A palletizing robot's column is bolted onto a welded steel base. This part sits under the base's deck and anchors the column's screws.

- Datum: the column's axis and the deck's underside.
- The deck is 4 mm thick. On it stands the column's 20 mm sole, held by eight M16 × 40 screws from above at x = 0 and ±120, y = 0 and ±115 mm, with none at the centre.
- Two upright ribs cross below the deck, their inner faces at y = ±157 mm.
- A brake stop of the arm bends the column's foot with 2,560 N m, in any direction.
- Nobody can reach below the deck once the base stands on the floor.
- The base is a mild steel weldment, painted, for indoor use.
- 12 a year.

With no access from below, the screws need fixed threads, so the pad itself is tapped M16 right through. It is laser-cut from S235 plate, which welds to the base, and drilled in a jig so that the holes match the sole.

The screws pass 24 mm of sole and deck, which leaves 16 mm in the pad, one diameter. Plate 20 mm thick holds all of that. Three screws on one side work against the other side: 2,560 / 0.23 / 3 = 3.71 kN each, or 2,560 / 0.24 / 3 = 3.56 kN the other way. When the column bends toward a corner, the two add up in that corner's screw, to √(3.71² + 3.56²) = 5.1 kN at most.

The pad is 314 mm long, so it meets both ribs and is welded to them as well as to the deck. The column's moment then goes into the ribs and doesn't bend the 4 mm deck alone. Its width of 300 mm leaves 30 mm outside the outer screws. A 160 mm hole in the middle, where no screw sits, saves 3.2 kg.

CAD program (build123d, mm):

```python
"""Column pad. z = 0 is its underside; its top, at z = 20, lies against the deck's underside."""

from collections import namedtuple
from math import cos, radians, sin, tan
from build123d import *

LEAD = 0.5  # lead-in chamfer
G_1_8 = 9.73  # pipe thread G1/8, ISO 228
PITCH = {3: 0.5, 4: 0.7, 5: 0.8, 6: 1, 8: 1.25, G_1_8: 0.907, 10: 1.5, 12: 1.75, 14: 2, 16: 2, 20: 1.5}
TAP_DRILL = {3: 2.5, 4: 3.3, 5: 4.2, 6: 5, 8: 6.8, G_1_8: 8.8, 10: 8.5, 12: 10.2, 14: 12, 16: 14, 20: 18.5}
DRILL_POINT = 140
RIB_Y = (160, -160, -680)
RIB_T = 6
PAD_W, PAD_T = 300, 20
SHEET, BEND_R = 1.5, 1.5
COLUMN_W = 180
SOLE_SCREWS = (240, 230)
Holes = namedtuple("Holes", "face spots d depth kind through sink", defaults=("plain", True, None))


def top(z):
    return Plane.XY.offset(z)


def drilled_depth(h):
    """How deep a blind hole has the drill's full diameter."""
    return h.depth + (2 * PITCH[h.d] if h.kind == "tap" else LEAD * (h.kind == "ream"))


def section(points):
    """A half section in r and z. A point (r, z, radius) is reached by an arc."""
    with BuildSketch(Plane.XZ) as sketch:
        with BuildLine():
            for a, b in zip(points, [*points[1:], points[0]]):
                if len(b) == 3:
                    RadiusArc(a[:2], b[:2], b[2])
                elif a[:2] != b:
                    Line(a[:2], b)
        make_face()
    return sketch.sketch


def hole_shape(h):
    points = [(0, 0), (h.sink[0] / 2, 0), (h.sink[0] / 2, -h.sink[1]), (h.d / 2, -h.sink[1])] if h.sink else [(0, 0), (h.d / 2, 0)]
    points.append((h.d / 2, -h.depth))
    if h.through or h.kind == "flat":
        points.append((0, -h.depth))
    else:
        r, deep = (TAP_DRILL[h.d] if h.kind == "tap" else h.d) / 2, drilled_depth(h)
        points += [(r, -h.depth)] * (h.kind == "tap") + [(r, -deep), (0, -deep - r / tan(radians(DRILL_POINT / 2)))]
    with BuildPart() as tool:
        revolve(section(points), Axis.Z)
    return tool.part


def drill(*groups):
    """Cuts groups of holes into the part that is being built."""
    for h in groups:
        tool = hole_shape(h)
        with Locations(*(h.face.location * Pos(*spot) for spot in h.spots)):
            add(tool, mode=Mode.SUBTRACT)


def opening(size):
    """A round hole, or a window of that width and height."""
    with BuildSketch() as sketch:
        RectangleRounded(*size, 2) if isinstance(size, tuple) else Circle(size / 2)
    return sketch.sketch


def flange_shape(f, t, r):
    along = Vector(f.b) - Vector(f.a)
    out = Vector(along.Y, -along.X).normalized()
    s, c = sin(radians(f.angle)), cos(radians(f.angle))
    inner, outer = (r * s, t + r - r * c), ((r + t) * s, (t + r) * (1 - c))
    with BuildPart() as part:
        with BuildSketch(Plane(f.a, x_dir=out, z_dir=-along)):
            with BuildLine():
                RadiusArc((0, 0), outer, -r - t)
                Polyline(outer, Vector(outer) + Vector(c, s) * f.length, Vector(inner) + Vector(c, s) * f.length, inner)
                RadiusArc(inner, (0, t), r)
                Line((0, t), (0, 0))
            make_face()
        extrude(amount=-along.length)
        for u, v, size in f.holes:
            with BuildSketch(Plane(Vector(f.a) + out * outer[0] + Vector(0, 0, outer[1]), x_dir=along, z_dir=out * s - Vector(0, 0, c))):
                with Locations((u, v)):
                    add(opening(size))
            extrude(amount=-t, mode=Mode.SUBTRACT)
    return part.part


def fold(flanges, t=SHEET, r=BEND_R):
    """Adds flanges, bent up, to the flat part that is being built."""
    for f in flanges:
        add(flange_shape(f, t, r))


def sole_screws():
    return [(x * SOLE_SCREWS[0] / 2, y * SOLE_SCREWS[1] / 2) for x in (-1, 0, 1) for y in (-1, 0, 1) if x or y]


def column_pad_blank():
    with BuildSketch() as sketch:
        Rectangle(PAD_W, RIB_Y[0] - RIB_Y[1] - RIB_T)
        Circle(COLUMN_W / 2 - 10, mode=Mode.SUBTRACT)
    return sketch.sketch


def column_pad_holes():
    return [Holes(top(PAD_T), sole_screws(), 16, PAD_T, "tap")]


blank = column_pad_blank()
t = PAD_T
flanges = ()
holes = column_pad_holes()

with BuildPart() as part:
    extrude(blank, amount=t)
    fold(flanges, t, max(t, BEND_R))
    drill(*holes)

result = part.part
```
